- One of two side members of a reclining chair's back frame. Its lower end is a front foot, standing at 34° to 47° to the floor.
- Datum: main pivot, on the centre line; x runs up the back.
- Main pivot: 6 mm rivet shoulder, head on the outer face; the seat frame turns inside.
- Prop pivot at x = 440: 6 mm shoulder, with a 15 mm washer seated 3.5 mm below the inner face and the tail also below that face. The prop turns outside.
- Both rivets need 20 mm between the rail's faces.
- Crossbars at x = -345 and 785, on the inner side, with tenons 32 mm along the rail, 9.8 mm thick and 14 mm long.
- Floor contact at about x = -378. Nothing may pass x = 855, where the folded prop's dowel lies.
- Test load: 750 N up at the foot, 303 mm horizontally from the main pivot.
- 40,000 a year; outdoor use.

The foot load bends the rail most at the main pivot: 750 x 0.303 = 227 N m. With the thickness set at 20 mm, a 32 mm deep beech rail sees 67 MPa there, against 105 to 120 MPa for clear dry wood. Only a 6.5 mm hole passes through that section, near the middle of the depth where bending stress is low.

At the prop pivot, a 16 mm recess 3.5 mm deep sinks the washer and tail, so the seat frame can fold past.

The rail runs from -385 to 825 mm, ending 30 mm short of the limit. Its ends are arched at 20 mm radius, so the foot stands on a curve, or on the blunt lower edge of that curve in the flattest setting.

It is sawn from planed strip, then routed and drilled from the inner face. Mortises 14.5 mm deep leave 5.5 mm of wood outside. Drilled corner reliefs clear the square tenons. The rail is symmetrical about its centre line, so one design fits both sides.

CAD program (OpenSCAD, mm):

```openscad
// Back rail.

$fn = 96;

DEPTH = 32;
THICK = 20;
RAIL_EDGE_R = 2;
END_R = 20;
END_SET = 40; // from an end to its crossbar
BACK_FOOT = -385;
BACK_TOP = 825;
PROP_PIVOT = 440;
MORTISE_W = 10;
TENON_L = 14;
RELIEF_D = 3; // drilled on each mortise corner's diagonal: clears the square tenon and spares the cheeks
RELIEF_SET = 1; // so far inside both walls
TENON_PLAY = 0.2;
GLUE_ROOM = 0.5;
PIVOT_HOLE = 6.5;
RECESS_D = 16; // sinks washer and tail, so that the frames fold past them
RECESS_DEPTH = 3.5;
MORTISE_L = DEPTH + TENON_PLAY;
RELIEFS = [for (u = [-1, 1], v = [-1, 1]) [u * (MORTISE_L / 2 - RELIEF_SET), v * (MORTISE_W / 2 - RELIEF_SET)]];
BACK_BARS = [BACK_FOOT + END_SET, BACK_TOP - END_SET];
eps = 0.01;

// Strip along x with eased edges and arched ends; its inner face is z = 0, the wood lies below.
module rail_blank(start, end) {
    intersection() {
        translate([start - eps, 0, -THICK / 2])
            rotate([90, 0, 90])
                linear_extrude(end - start + 2 * eps)
                    offset(r = RAIL_EDGE_R)
                        offset(delta = -RAIL_EDGE_R)
                            square([DEPTH, THICK], center = true);
        translate([0, 0, -THICK - eps])
            linear_extrude(THICK + 2 * eps)
                hull()
                    for (x = [start + END_R, end - END_R])
                        translate([x, 0])
                            circle(r = END_R, $fn = 192);
    }
}

module mortises(places) {
    depth = TENON_L + GLUE_ROOM;
    for (x = places)
        translate([x, 0, -depth])
            linear_extrude(depth + eps) {
                square([MORTISE_L, MORTISE_W], center = true);
                for (p = RELIEFS)
                    translate(p)
                        circle(d = RELIEF_D);
            }
}

difference() {
    rail_blank(BACK_FOOT, BACK_TOP);
    mortises(BACK_BARS);
    for (x = [0, PROP_PIVOT])
        translate([x, 0, -THICK - eps])
            cylinder(d = PIVOT_HOLE, h = THICK + 2 * eps);
    translate([PROP_PIVOT, 0, -RECESS_DEPTH])
        cylinder(d = RECESS_D, h = RECESS_DEPTH + eps);
}
```
